The inverter of a home battery stands in a garage or on a sheltered outside wall. This part seals the upright joint between its cast shell and its front cover.

- Joint: 540 mm wide and 443 mm high outside. The milled land is 3 mm wide on the shell and 3.2 mm on the cover, flush with the outside.
- Gap: eight stops on the shell keep it at 1.5 mm. The top and bottom edges have no bolts, and there the cover may bow by a further 0.15 mm.
- Stops: 6.8 mm across, 259 mm to either side of the middle, at 18, 120, 222 and 390 mm above the lower edge. Apart from a rib 2.5 mm wide to the wall, there is no land round them, and their bolts have seals of their own.
- The part must stay in place by itself until the cover is on, and must not stand out of the joint.
- Rain, water jets and dust to IP55, -10 to 55 °C.
- 20,000 a year.

With no bolts along the top and bottom, a hard seal would push the cover open there. I use soft closed-cell silicone foam, die cut as one ring, so that no butt joint can leak.

The sheet is 2.5 mm thick. At the stops it is squeezed to 1.5 mm, by 40%. Where the cover bows the gap is 1.65 mm, and (2.5 - 1.65) / 2.5 still gives 34%.

The ring is 4 mm wide and starts 0.3 mm inside the outer edge, so it does not stand out. It covers 2.7 mm of the shell's 3 mm land; the other 1.3 mm overhangs inward and allows for careless placing.

A ring this thin would sag on an upright face, so it is self-adhesive, and eight ears reach inward, each with a 7 mm hole that slips over a 6.8 mm stop. They only hang the gasket and do not seal, since hardly any land lies under them.

The model, in CadQuery:

```python
"""Cover gasket. Lies between two milled lands; its push bows the cover's long edges by 0.15."""

import math
import cadquery as cq

WIDTH = 540
INVERTER_H = 443
UNSQUEEZED = {1: 1.5, 1.5: 2.5, 2: 3, 2.5: 4, 4: 6, 9: 12}  # a gasket's sheet of foam, by the gap that its stops leave
COVER_GAP = 1.5
COVER_BOSS, COVER_BOLTS = 7, [(s * 259, z) for s in (-1, 1) for z in (18, 120, 222, 390)]  # x from the middle, z from the lower edge

x, t = WIDTH / 2 - 0.3, UNSQUEEZED[COVER_GAP]

ears = (
    cq.Workplane("XZ")
    .pushPoints([(u + math.copysign(5, u), z) for u, z in COVER_BOLTS])
    .slot2D(24, 14)
    .extrude(t)
)  # ears that hang on the stops
opening = (
    cq.Workplane("XZ")
    .center(0, INVERTER_H / 2)
    .rect(2 * (x - 4), INVERTER_H - 2 * 4.3)
    .extrude(t)
    .edges("|Y")
    .fillet(3)
    .cut(ears)
)
bosses = cq.Workplane("XZ").pushPoints(COVER_BOLTS).circle(COVER_BOSS / 2).extrude(t)
gasket = (
    cq.Workplane("XZ")
    .center(0, INVERTER_H / 2)
    .rect(2 * x, INVERTER_H - 2 * 0.3)
    .extrude(t)
    .edges("|Y")
    .fillet(1)
    .cut(opening)
    .cut(bosses)
)

result = gasket
```
